This part is the robot's tool face. It hangs on the turning ring of a wrist bearing and carries whatever gripper a dealer fits.

Datum: the bearing's axis and its lower face. The turning ring has a bore of 80 mm and ten M5 threads on a circle of 97. The fixed ring starts at 124 mm diameter, flush with the turning one, and must not be touched. The bearing is 165 mm across.

Downward its holes and recess follow ISO 9409-1-125-6-M10: six M10 threads and a 10 mm dowel on a circle of 125, and a centring recess of 80 mm. A cable and a hose pass through the middle and need 50 mm.

Loads: 1.25 kN hanging, 130 N m of turning, 320 N m of tilt. Up to 230 mm across is free. Dusty hall, 150 a year.

A round part with fits on both faces is turned, from both sides. It is C45, because the M10 threads get only 10 mm of length, and tools will be changed on them.

On top, a pilot of 79.96 mm, 3 mm high, centres it in the bearing. Only a land up to 112 mm touches the turning ring. Outside it the face lies 2 mm lower and clears the fixed ring. The M10 threads run right through to that gap, so a tool's screw that enters by 12 mm meets the fixed ring and jams the wrist. Screws may enter by 10 mm at most, so "M10 MAX 10 DEEP" is engraved on the flange's rim, where it can be read with a tool on. Below is the 80 mm recess, 5 mm deep, and a 56 mm bore passes cable and hose.

The flange is 12 mm thick at the land. The ten M5 heads are sunk 5.5 mm, so the tool lies flat, and 6.5 mm remains under them. Tilt loads the worst screw with 4 x 320 / (10 x 0.097) = 1.3 kN, well within an M5's preload. The dowel's hole is reamed for a press fit. At 200 mm across the flange covers the whole bearing from below.

The model, in FreeCAD:

```python
"""Tool flange. Its face on the tool lies on z = 0, and the bearing's lower face on z = 12."""

import math
import FreeCAD as App
import Part
from FreeCAD import Vector

CLEAR = {3: 3.4, 4: 4.5, 5: 5.5, 6: 6.6, 8: 9, 10: 11, 12: 13.5, 16: 17.5, 20: 22}  # ISO 273, medium
COUNTERBORE = {5: (10, 5.5), 6: (11, 6.5), 8: (15, 8.5), 10: (18, 10.5), 12: (20, 12.5), 16: (26, 17)}  # DIN 974: diameter, depth
SLIP = 0.04  # play of a spigot or a slip fit, off the shaft
PRESS_FIT = 0.04  # what a pressed bush or pin is larger than its reamed hole
LEAD_IN = 0.5
RECESS = 2
XR_BORE = 80
XR_INNER_PCD = 97
XR_HOLES = 10
XR_LAND = 114
WRIST_BORE = 56
PILOT = 3
TOOL_D, TOOL_H = 200, 12
TOOL_PCD, TOOL_BOLTS, TOOL_DOWEL, TOOL_RECESS = 125, 6, (10, 18), (80, 5)  # holes and recess of ISO 9409-1-125-6-M10
MARK, MARK_Z, MARK_ANGLE = "M10 MAX 10 DEEP", 2.5, 270  # a longer screw meets the bearing's fixed ring
LETTER_LINE, LETTER_DEPTH, LETTER_PITCH = 0.6, 0.3, 3  # the pitch in degrees
LETTERS = {  # in straight strokes
    "M": [[(-1.5, 0), (-1.5, 5), (0, 2), (1.5, 5), (1.5, 0)]],
    "A": [[(-1.5, 0), (0, 5), (1.5, 0)], [(-0.6, 2), (0.6, 2)]],
    "X": [[(-1.5, 0), (1.5, 5)], [(-1.5, 5), (1.5, 0)]],
    "D": [[(-1.5, 0), (-1.5, 5), (0.5, 5), (1.5, 4), (1.5, 1), (0.5, 0), (-1.5, 0)]],
    "E": [[(1.5, 5), (-1.5, 5), (-1.5, 0), (1.5, 0)], [(-1.5, 2.5), (0.5, 2.5)]],
    "P": [[(-1.5, 0), (-1.5, 5), (1.5, 5), (1.5, 2.5), (-1.5, 2.5)]],
    "1": [[(-1, 4), (0, 5), (0, 0)]],
    "0": [[(-1.5, 0), (-1.5, 5), (1.5, 5), (1.5, 0), (-1.5, 0)]],
}
X = Vector(1, 0, 0)
Z = Vector(0, 0, 1)


def polar(r, degrees):
    return r * math.cos(math.radians(degrees)), r * math.sin(math.radians(degrees))


def circle_of(d, n, start=0.0):
    return [polar(d / 2, start + 360 * k / n) for k in range(n)]


def holes(points, d, depth):
    """Cutters for plain holes, from z = 0 upward."""
    return [Part.makeCylinder(d / 2, depth, Vector(*p, 0)) for p in points]


def seats(points, d, depth):
    """Cutters for holes for a fit, with a lead-in at the mouth."""
    return holes(points, d, depth) + [Part.makeCone(d / 2 + LEAD_IN, d / 2, LEAD_IN, Vector(*p, 0)) for p in points]


def counterbored(points, m, depth):
    return holes(points, CLEAR[m], depth) + holes(points, *COUNTERBORE[m])


def turned(profile):
    """Revolves a list of (radius, z) about z."""
    corners = [Vector(r, 0, z) for r, z in profile]
    return Part.Face(Part.makePolygon(corners + corners[:1])).revolve(Vector(0, 0, 0), Z, 360)


def engraved(text, d, z, middle):
    """Cutters for text in a rim of diameter d, to be read from outside."""
    cutters = []
    for k, letter in enumerate(text):
        if letter in LETTERS:
            angle = middle + LETTER_PITCH * (k - (len(text) - 1) / 2)
            strokes = []
            for path in LETTERS[letter]:
                for a, b in zip(path, path[1:]):
                    stroke = Part.makeBox(math.dist(a, b) + LETTER_LINE, LETTER_LINE, 1, Vector(-LETTER_LINE / 2, -LETTER_LINE / 2, 0))
                    turn = App.Rotation(Z, math.degrees(math.atan2(b[1] - a[1], b[0] - a[0])))
                    stroke.Placement = App.Placement(Vector(*a, 0), turn)
                    strokes.append(stroke)
            cutter = strokes[0].multiFuse(strokes[1:]).removeSplitter()
            upright = App.Rotation(Z, angle + 90) * App.Rotation(X, 90)
            cutter.Placement = App.Placement(Vector(*polar(d / 2 - LETTER_DEPTH, angle), z), upright)
            cutters.append(cutter)
    return cutters


XR_INNER = circle_of(XR_INNER_PCD, XR_HOLES)
TOOL_SCREWS, DOWEL_AT = circle_of(TOOL_PCD, TOOL_BOLTS, 30), (TOOL_PCD / 2, 0)


def tool_profile():
    pilot, c = XR_BORE / 2 - SLIP / 2, LEAD_IN
    recess, deep = TOOL_RECESS[0] / 2, TOOL_RECESS[1]
    return [(recess + c, 0), (TOOL_D / 2 - c, 0), (TOOL_D / 2, c), (TOOL_D / 2, TOOL_H - RECESS), (XR_LAND / 2 - 1, TOOL_H - RECESS), (XR_LAND / 2 - 1, TOOL_H),
            (pilot, TOOL_H), (pilot, TOOL_H + PILOT - c),
            (pilot - c, TOOL_H + PILOT), (WRIST_BORE / 2, TOOL_H + PILOT), (WRIST_BORE / 2, deep), (recess, deep), (recess, c)]


def make_tool_flange():
    flange = turned(tool_profile())
    cutters = counterbored(XR_INNER, 5, TOOL_H)
    cutters += holes(TOOL_SCREWS, 10, TOOL_H)
    cutters += seats([DOWEL_AT], TOOL_DOWEL[0] - PRESS_FIT, TOOL_H)
    cutters += engraved(MARK, TOOL_D, MARK_Z, MARK_ANGLE)
    for cutter in cutters:
        flange = flange.cut(cutter)
    return flange.removeSplitter()


result = make_tool_flange()
Part.show(result)
```
